A hollow-shaft encoder rides on the end of a servo motor's shaft, and this part keeps its 160 g case from turning while letting it follow the shaft's slight wobble and heat growth at 3,000 rpm. About the shaft's axis, the encoder has two M3 threads at 19 mm, opposite each other, and an 18 mm hub that turns in its middle. Its face is 45 mm across; outside that, the 50 mm case is set 2 mm further back. The motor's end casting offers a flat ring from 64 to 93.5 mm across, with two M3 threads at 41 mm in the same line. Four M5 screw heads, 8.5 mm across, stand 3 mm proud of the ring, also at 41 mm but 45 degrees from that line. The encoder's face lies 0.3 mm behind that ring, and fitters must be able to turn the case by 8 degrees either way to set it. One goes in each motor, 2,000 a year.

The part must be stiff in its own plane and soft out of it, which a flat spring does without any joint to wear. It is laser-cut from hard 301 stainless strip, 0.3 mm thick, and stays flat.

Two pairs of arc slits, each 160 degrees long and 1.5 mm wide, lie at 24 and 30 mm radius, a quarter turn apart. They leave a narrow ring joined to the encoder's side at top and bottom, and to the casting's side at left and right. The case can tilt about both lines, as in a gimbal, and move a little lengthwise. These slits lie over the casting's 64 mm opening and outside the encoder's 45 mm face, so the ring is free to flex.

A 28 mm bore clears the hub. Two ears, 92 mm across, carry arc slots of 16 degrees for the setting angle. Between the ears the disc is only 68 mm across, which clears the casting's screw heads by 2.75 mm.

The model, in CadQuery:

```python
"""Encoder tether. A flat gimbal: stiff against turning, soft against the shaft's wobble and growth."""

import math
import cadquery as cq

TETHER_THICK = 0.3
TETHER_SCREW_R = 41
TETHER_SWING = 16
TETHER_D = 68
TETHER_BORE = 28
TETHER_LONG = 92
TETHER_EAR = 24
TETHER_CORNER_R = 4
TETHER_SLITS = [(24, 0, 160, 1.5), (30, 90, 160, 1.5)]  # radius, middle, span, wide
ENCODER_SCREW_R = 19
SCREWS = {3: (5.5, 3, 2.5, 0.5, 2.5, 3.4), 4: (7, 4, 3, 0.7, 3.3, 4.5), 5: (8.5, 5, 4, 0.8, 4.2, 5.5), 6: (10, 6, 5, 1, 5, 6.6)}
ENCODER_POINTS = [(ENCODER_SCREW_R, 0), (-ENCODER_SCREW_R, 0)]


def arc_slot(radius, middle, span, wide):
    """A round-ended slot along an arc about the origin."""
    c, s = math.cos(math.radians(span / 2)), math.sin(math.radians(span / 2))
    inner, outer = radius - wide / 2, radius + wide / 2
    tip_x, tip_y = radius * c - wide / 2 * s, radius * s + wide / 2 * c
    return (
        cq.Workplane("XY")
        .moveTo(inner * c, -inner * s)
        .threePointArc((inner, 0), (inner * c, inner * s))
        .threePointArc((tip_x, tip_y), (outer * c, outer * s))
        .threePointArc((outer, 0), (outer * c, -outer * s))
        .threePointArc((tip_x, -tip_y), (inner * c, -inner * s))
        .close()
        .extrude(TETHER_THICK)
        .rotate((0, 0, 0), (0, 0, 1), middle)
    )


ears = (
    cq.Workplane("XY")
    .rect(TETHER_LONG, TETHER_EAR)
    .extrude(TETHER_THICK)
    .edges("|Z")
    .fillet(TETHER_CORNER_R)
)

tether = (
    cq.Workplane("XY")
    .circle(TETHER_D / 2)
    .extrude(TETHER_THICK)
    .union(ears)
    .edges("|Z")
    .filter(lambda e: abs(math.hypot(e.Center().x, e.Center().y) - TETHER_D / 2) < 0.01)
    .fillet(TETHER_CORNER_R)
    .faces(">Z")
    .workplane(origin=(0, 0, 0))
    .hole(TETHER_BORE)
    .pushPoints(ENCODER_POINTS)
    .hole(SCREWS[3][5])
)

for radius, middle, span, wide in [(TETHER_SCREW_R, 0, TETHER_SWING, SCREWS[3][5]), *TETHER_SLITS]:
    for side in (0, 180):
        tether = tether.cut(arc_slot(radius, middle + side, span, wide))

result = tether
```
